- Housing of a slim electric gripper; carries the jaw head and connects it to the machine. 2,000 a year.
- Datum: centre of the base, X along jaw travel, Z up.
- Head: 55 x 29 mm footprint at Z 90; M2 screws at (±8.5, ±12.6), 2.5 mm dowels at (24.5, 11.6) and (-24.5, -11.6).
- From the head hang a 46.6 x 13.2 x 4 mm plate, 22 mm wide at its round middle and with a 12 mm wide tab down to Z 62 for the board, and a 22 mm motor on the axis, Z 24 to 86, with its encoder and plugs down to Z 7.5.
- Circuit board: 72 x 20 x 1.6 mm, upright from Z 10, back face at X -14.8.
- Cable box on the -X face: M2 screws on 22.5 mm square round Z 14.5; a plug passes inside.
- Brackets: M3 on 20 x 20 mm with two 3 mm pins on front, back and base; 22 x 20 mm on the sides; centred at Z 40.
- The underside is closed by a cover clear of the base bracket.
- Load 3.5 N m at the top; 3.9 W of heat; dry room.

Motor and board stand side by side over most of the height, so one section can run right through. I make it a hollow 6061 extrusion, skimmed outside, bored and anodised. At 2,000 a year the die replaces deep pocket milling.

The bore is 22.6 mm for the 22 mm motor and leaves 3.2 mm of wall front and back. The front and rear M3 threads stand 10 mm off centre, where the bore curves away and leaves about 7 mm of metal. The bore stops 11 mm above the base, which leaves metal for the base's pin holes.

A 17.4 mm wide chamber lies on each side. Slots spanning 21 mm take the board's edges with 0.5 mm of play each; the second chamber saves mass. A 14 mm neck joins the chambers, and its top 5 mm is milled wider for the hanging plate.

An 18 mm square window behind the cable box admits the plug. The base has a recess 1.6 mm deep for the cover, waisted to leave the bracket's seats whole.

The part in CadQuery (millimetres):

```python
"""Body."""

import math
import cadquery as cq

WIDTH, THICK = 55, 29
BODY_H = 90
CORNER = 1  # chamfer of the four upright edges
RIM_BREAK = 0.5
SEAM_BREAK = 0.2
PITCH = {1.6: 0.35, 2: 0.4, 3: 0.5, 4: 0.7}  # metric coarse threads
LEAD_IN = 0.2  # countersink at the mouth of threads and dowel holes
REAM_STOCK, REAM_RUN = 0.2, 0.6  # a reamed hole's pilot is so much smaller, and so much deeper
DRILL_POINT = 118
DOWEL_PRESS = 2.48
MOUNT_Z, MOUNT_PITCH, SIDE_PITCH = 40, 20, 22
MOUNT_DEEP, BASE_DEEP = 5, 6
LOCATE_D, LOCATE_DEEP, LOCATE_SLOT = 3, 3.2, 3.5
NECK_W = 14  # passage between the two chambers
CHAMBER_X0, CHAMBER_X1, CHAMBER_W, CHAMBER_R = 13, 24, 17.4, 1.5
GUIDE_X, GUIDE_W, GUIDE_SPAN, GUIDE_MOUTH = 15.6, 2.4, 21, 3.6  # slots for the controller's edges
BORE_D, BORE_FLOOR, BORE_LEAD = 22.6, 11, 0.6  # room for the gear motor
PLATE_ROOM_DEEP = 5  # so far the neck is milled out to the chambers' width, for the motor plate
WINDOW, WINDOW_R, WINDOW_DEEP = 18, 3, 5.5  # behind the cable box
HEAD_SCREW_X, HEAD_SCREW_Y, HEAD_SCREW_DEEP = 8.5, 12.6, 6.5
HEAD_DOWEL_X, HEAD_DOWEL_Y, HEAD_DOWEL_DEEP = 24.5, 11.6, 4
RECESS_RIM, RECESS_CORNER, RECESS_WAIST_L, RECESS_WAIST_W, RECESS_R, RECESS_DEEP = 1, 5.5, 26, 15, 2.5, 1.6  # for the bottom cover
BASE_SCREW_X, BASE_SCREW_Y, BASE_SCREW_DEEP = 19.5, 10.6, 5
BOX_Z = 14.5
BOX_SCREW_PITCH = 22.5
BOX_SCREW_DEEP = 4.7


def grid(x, y):
    return [(sx * x, sy * y) for sx, sy in ((1, 1), (-1, 1), (-1, -1), (1, -1))]


def diagonal(x, y):
    return [(x, y), (-x, -y)]


HEAD_SCREWS = grid(HEAD_SCREW_X, HEAD_SCREW_Y)
HEAD_DOWELS = diagonal(HEAD_DOWEL_X, HEAD_DOWEL_Y)
GUIDE_MOUTHS = grid(GUIDE_X, GUIDE_SPAN / 2 - GUIDE_W / 2)
BASE_SCREWS = grid(BASE_SCREW_X, BASE_SCREW_Y)
BOX_SCREWS = grid(BOX_SCREW_PITCH / 2, BOX_SCREW_PITCH / 2)
FRONT = cq.Plane(origin=(0, -THICK / 2, MOUNT_Z), xDir=(1, 0, 0), normal=(0, -1, 0))
REAR = cq.Plane(origin=(0, THICK / 2, MOUNT_Z), xDir=(1, 0, 0), normal=(0, 1, 0))
RIGHT = cq.Plane(origin=(WIDTH / 2, 0, MOUNT_Z), xDir=(0, 1, 0), normal=(1, 0, 0))
LEFT = cq.Plane(origin=(-WIDTH / 2, 0, MOUNT_Z), xDir=(0, 1, 0), normal=(-1, 0, 0))
BASE = cq.Plane(origin=(0, 0, 0), xDir=(0, 1, 0), normal=(0, 0, -1))
MOUNTS = [(FRONT, MOUNT_PITCH, MOUNT_DEEP),
          (REAR, MOUNT_PITCH, MOUNT_DEEP), (RIGHT, SIDE_PITCH, MOUNT_DEEP), (LEFT, SIDE_PITCH, MOUNT_DEEP), (BASE, MOUNT_PITCH, BASE_DEEP)]
BOX_FACE = cq.Plane(origin=(-WIDTH / 2, 0, BOX_Z), xDir=(0, -1, 0), normal=(-1, 0, 0))
TOP = cq.Plane(origin=(0, 0, BODY_H), xDir=(1, 0, 0), normal=(0, 0, 1))
RECESS_FLOOR = cq.Plane(origin=(0, 0, RECESS_DEEP), xDir=(1, 0, 0), normal=(0, 0, -1))


def turned(points):
    """A solid of revolution about z from a half section of (radius, z)."""
    return cq.Workplane("XZ").polyline(points).close().revolve(360, (0, 0, 0), (0, 1, 0)).val()


def point_length(d):
    return d / 2 / math.tan(math.radians(DRILL_POINT / 2))


def core_depth(d, deep):
    """How far the tap drill goes at its full size under a thread of this depth."""
    return deep + 1.75 * PITCH[d]


def stepped_hole(d, deep, pilot, pilot_deep):
    return turned([(0, 0), (d / 2 + LEAD_IN, 0), (d / 2, -LEAD_IN), (d / 2, -deep), (pilot / 2, -deep), (pilot / 2, -pilot_deep),
                   (0, -pilot_deep - point_length(pilot))])


def tapped_hole(d, deep):
    return stepped_hole(d, deep, d - PITCH[d], core_depth(d, deep))


def reamed_hole(d, deep):
    return stepped_hole(d, deep, round(d - REAM_STOCK, 1), deep + REAM_RUN)


def through_hole(d, deep, mouth):
    """Countersunk at 90 degrees to the diameter of its mouth."""
    return turned([(0, 0), (mouth / 2, 0), (d / 2, (d - mouth) / 2), (d / 2, -deep), (0, -deep)])


def placed(tool, plane, points):
    """Copies of a tool at points of a plane."""
    return cq.Workplane(plane).pushPoints(points).eachpoint(lambda loc: tool.moved(loc), True)


def four_ways(quarter):
    """A whole outline from its first quadrant."""
    half = quarter + [(-x, y, r) for x, y, r in reversed(quarter)]
    return half + [(-x, -y, r) for x, y, r in half]


def cavity_outline():
    side, near, far = CHAMBER_W / 2, GUIDE_X - GUIDE_W / 2, GUIDE_X + GUIDE_W / 2
    return four_ways([(CHAMBER_X1, side, CHAMBER_R), (far, side, 0.4), (far, GUIDE_SPAN / 2, 0.4), (near, GUIDE_SPAN / 2, 0.4), (near, side, 0.4),
                      (CHAMBER_X0, side, 0.8), (CHAMBER_X0, NECK_W / 2, 0.8)])


def mouth_outline():
    """Both chambers and the milled neck between them, at the body's top."""
    return four_ways([(CHAMBER_X1, CHAMBER_W / 2, CHAMBER_R)])


def recess_outline():
    x, y, waist = WIDTH / 2 - RECESS_RIM, THICK / 2 - RECESS_RIM, RECESS_WAIST_L / 2
    corner, r = RECESS_CORNER, RECESS_R  # the cut corners leave metal under the cable box's threads
    return four_ways([(x, y - corner, r), (x - corner, y, r), (waist, y, r), (waist, RECESS_WAIST_W / 2, r)])


def outline(corners):
    points = [(x, y) for x, y, _ in corners]
    sketch = cq.Sketch().polygon(points + points[:1])
    for x, y, r in corners:
        sketch = sketch.reset().vertices(cq.selectors.NearestToPointSelector((x, y, 0))).fillet(r)
    return sketch.reset()


body = (
    cq.Workplane("XY")
    .box(WIDTH, THICK, BODY_H, centered=(True, True, False))
    .edges("|Z").chamfer(CORNER)
    .faces("<Z").edges().chamfer(RIM_BREAK)
    .faces(">Z").edges().chamfer(SEAM_BREAK)
)
body = body.cut(cq.Workplane("XY").placeSketch(outline(cavity_outline())).extrude(BODY_H))
body = body.cut(cq.Workplane("XY").placeSketch(outline(recess_outline())).extrude(RECESS_DEEP))
body = body.cut(cq.Workplane(TOP).placeSketch(outline(mouth_outline())).extrude(-PLATE_ROOM_DEEP))

# lead-in for the controller's parts
body = body.cut(
    cq.Workplane("XY", origin=(0, 0, BODY_H - BORE_LEAD))
    .placeSketch(outline(mouth_outline()))
    .extrude(BORE_LEAD, taper=-45)
)

body = body.cut(placed(through_hole(BORE_D, BODY_H - BORE_FLOOR, BORE_D + 2 * BORE_LEAD), TOP, [(0, 0)]))
guide_mouth = turned([(0, 0), (GUIDE_MOUTH / 2, 0), (0, -GUIDE_MOUTH / 2)])
body = body.cut(placed(guide_mouth, TOP, GUIDE_MOUTHS))
body = body.cut(placed(tapped_hole(2, HEAD_SCREW_DEEP), TOP, HEAD_SCREWS))
body = body.cut(placed(reamed_hole(DOWEL_PRESS, HEAD_DOWEL_DEEP), TOP, HEAD_DOWELS))
body = body.cut(placed(tapped_hole(2, BASE_SCREW_DEEP), RECESS_FLOOR, BASE_SCREWS))

for face, columns, deep in MOUNTS:
    body = body.cut(placed(tapped_hole(3, deep), face, grid(columns / 2, MOUNT_PITCH / 2)))
    body = body.cut(placed(reamed_hole(LOCATE_D, LOCATE_DEEP), face, [(-columns / 2, 0)]))
    body = body.cut(
        cq.Workplane(face)
        .pushPoints([(columns / 2, 0)])
        .slot2D(LOCATE_SLOT, LOCATE_D)
        .extrude(-LOCATE_DEEP)
    )

body = body.cut(
    cq.Workplane(BOX_FACE)
    .rect(WINDOW, WINDOW)
    .extrude(-WINDOW_DEEP)
    .edges("|X").fillet(WINDOW_R)
)
body = body.cut(placed(tapped_hole(2, BOX_SCREW_DEEP), BOX_FACE, BOX_SCREWS))

result = body
```
